Inside a closed drum, magnets cover an arc of 218° on a fixed shaft, and the operator turns that shaft to set them. He needs to see from outside where the arc lies. The shaft's outer end is 25 mm in diameter, with two flats 17 mm apart that run 15 mm in from its tip and are parallel to the middle line of the magnets. A circlip holds whatever sits against the flats' inner end, with its groove starting 3 mm out from there. There is no load beyond handling, but the dust is wet and abrasive and paint marks would not last. Quantity: 60 a year.

The plainest pointer is a small copy of the arc itself. I cut a disc of 66 mm radius with a straight chord, so that its remaining rim spans 220°, nearly the same as the magnets. A glance shows which side of the drum is live.

Twelve slots near the rim, about 17° apart, serve as a scale. They are cut through, so they outlast any printed mark. Each is 4 mm wide, and 4 mm of metal stays outside them, more than the sheet's thickness, which suits the laser.

It is 3 mm 304 sheet, tumbled to take off the sharp edges that hands will meet. The thickness fills the space between the flats' end and the circlip.

The bore follows the shaft's two flats with 0.1 mm on each side, so the disc turns with the shaft. One weakness remains: the flats are alike, so the disc can be fitted half a turn wrong. The fitter must check it against the magnets.

CAD program (CadQuery, mm):

```python
"""Indicator. A segment that shows from outside where the magnets stand."""

from math import cos, radians, sin
import cadquery as cq

T = 3
JOURNAL_D = 25
FLATS = 17
INDICATOR_R, INDICATOR_ARC, INDICATOR_SLOTS, INDICATOR_SLOT = 66, 220, 12, (60, 4, 9)  # slot: radius, width, degrees


def polar(radius, angle):
    return radius * cos(radians(angle)), radius * sin(radians(angle))


radius, width, span = INDICATOR_SLOT
step = INDICATOR_ARC / INDICATOR_SLOTS - 1
inner, outer = radius - width / 2, radius + width / 2

part = (
    cq.Workplane("XY")
    .moveTo(*polar(INDICATOR_R, -INDICATOR_ARC / 2))
    .threePointArc((INDICATOR_R, 0), polar(INDICATOR_R, INDICATOR_ARC / 2))
    .close()
    .extrude(T)
)

slot = (
    cq.Workplane("XY")
    .moveTo(*polar(inner, -span / 2))
    .threePointArc((inner, 0), polar(inner, span / 2))
    .tangentArcPoint(polar(outer, span / 2), relative=False)
    .threePointArc((outer, 0), polar(outer, -span / 2))
    .tangentArcPoint(polar(inner, -span / 2), relative=False)
    .close()
    .extrude(T)
)
slots = (
    cq.Workplane("XY")
    .polarArray(0, -step * (INDICATOR_SLOTS - 1) / 2, step, INDICATOR_SLOTS, fill=False)
    .eachpoint(slot.val())
)

bore = (
    cq.Workplane("XY")
    .circle(JOURNAL_D / 2 + 0.1)
    .extrude(T)
    .intersect(cq.Workplane("XY").box(2 * JOURNAL_D, FLATS + 0.2, T, centered=(True, True, False)))
)

result = part.cut(slots).cut(bore)
```
